Speed and time on a laboratory shaker are set with two rotary encoders, and each needs a grip that wet or gloved fingers can turn against a 10 N mm detent and press with 5 N through 0.5 mm. Measured square to the panel's face, the 6 mm encoder shaft ends at 11.5 mm, with its last 7 mm flatted to 4.5 mm across, and a drip collar round it stands 3 mm high and reaches up to 10 mm from the axis; the shafts are 60 mm apart, and arrows marked on the panel 20 mm from each axis must stay in view. The panel is splashed with water and media and wiped with detergent or 70% ethanol, at 5 to 40 °C, and 6,000 grips are used a year.

At 6,000 a year a mould pays, and it forms the grip, hub and shaft fit in one shot of ABS. The knob is 31.5 mm across, so the detent takes only 10 / 15.75 = 0.6 N at the rim, and the arrows stay clear. Sixty ribs, 0.6 mm high, give wet fingers a hold.

The shaft's end bears on the inside of the crown, so a push doesn't load the press fit. That also sets the rim 1.2 mm above the panel, which leaves 0.7 mm when pressed. The 2 mm skirt passes outside the drip collar with about 3 mm to spare. The hub is 7 mm long, like the flat, and still clears the collar by 1 mm when pressed.

The flatted bore has 0.1 mm of play all round, and three small ribs bite 0.1 mm into that shaft's space. They crush on assembly and take up the tolerances. Their lasting strain under ethanol has to be tested.

CAD program (build123d, mm):

```python
"""Knob. Its open rim lies at z = 0, which is 1.2 mm above the panel's face, and its crown is up."""

import math
from build123d import *

UP, DOWN = (Align.CENTER, Align.CENTER, Align.MIN), (Align.CENTER, Align.CENTER, Align.MAX)


def tan(degrees):
    return math.tan(math.radians(degrees))


WALL = 3
KNOB_D, KNOB_H, KNOB_GAP, KNOB_RIBS, RIB_H = 31.5, 13, 1.2, 60, 0.6
KNOB_WALL, HUB_D, KNOB_GRIP, KNOB_PLAY, CRUSH_R, CRUSH = 2, 9.4, 6, 0.1, 0.5, 0.1
BOSS_H = 7
ENCODER_H = 6.5  # its body stays clear of the panel
ENCODER_Z = ENCODER_H - BOSS_H - WALL
SHAFT_D = 6
SHAFT_FLAT = 4.5
SHAFT_L = 15
FLAT_L = 7

r, lean = KNOB_D / 2 - RIB_H, KNOB_H * tan(1.5)
seat = ENCODER_Z + SHAFT_L - KNOB_GAP  # the shaft's end
with BuildPart() as knob:
    Cone(r, r - lean, KNOB_H, align=UP)
    fillet(knob.edges().sort_by(Axis.Z)[-1], 1)
    for z, top in ((0, r + RIB_H), (KNOB_H - 1.2, r + RIB_H - lean)):
        with BuildSketch(Plane.XY.offset(z)):
            Polygon(*[Vector(top * share, 0).rotate(Axis.Z, (k + part) * 360 / KNOB_RIBS) for k in range(KNOB_RIBS) for part, share in ((-0.4, 0.95), (-0.15, 1), (0.15, 1), (0.4, 0.95))], align=None)
    loft(ruled=True)
    Cone(r - KNOB_WALL, r - KNOB_WALL - lean, seat, align=UP, mode=Mode.SUBTRACT)
    with Locations((0, 0, seat - FLAT_L)):
        Cone(HUB_D / 2 - 0.1, HUB_D / 2 + 0.1, FLAT_L, align=UP)
    with BuildSketch(Plane.XY.offset(seat - KNOB_GRIP)) as bore:  # for the encoder's flatted 6 mm shaft
        Circle(SHAFT_D / 2 + KNOB_PLAY)
        with Locations((SHAFT_FLAT - SHAFT_D / 2 + KNOB_PLAY, 0)):
            Rectangle(SHAFT_D, SHAFT_D, align=(Align.MIN, Align.CENTER), mode=Mode.SUBTRACT)
    extrude(amount=KNOB_GRIP, mode=Mode.SUBTRACT)
    extrude(bore.sketch, amount=KNOB_GRIP - FLAT_L, taper=-8, mode=Mode.SUBTRACT)
    for reach, turn in ((SHAFT_FLAT - SHAFT_D / 2, 0), (SHAFT_D / 2, 120), (SHAFT_D / 2, 240)):  # three ribs that the shaft crushes
        with Locations(Vector(reach - CRUSH + CRUSH_R, 0, seat - KNOB_GRIP + 1).rotate(Axis.Z, turn)):
            Cylinder(CRUSH_R, KNOB_GRIP - 1, align=UP)
            Cone(CRUSH_R / 2, CRUSH_R, 1, align=DOWN)

result = knob.part
```
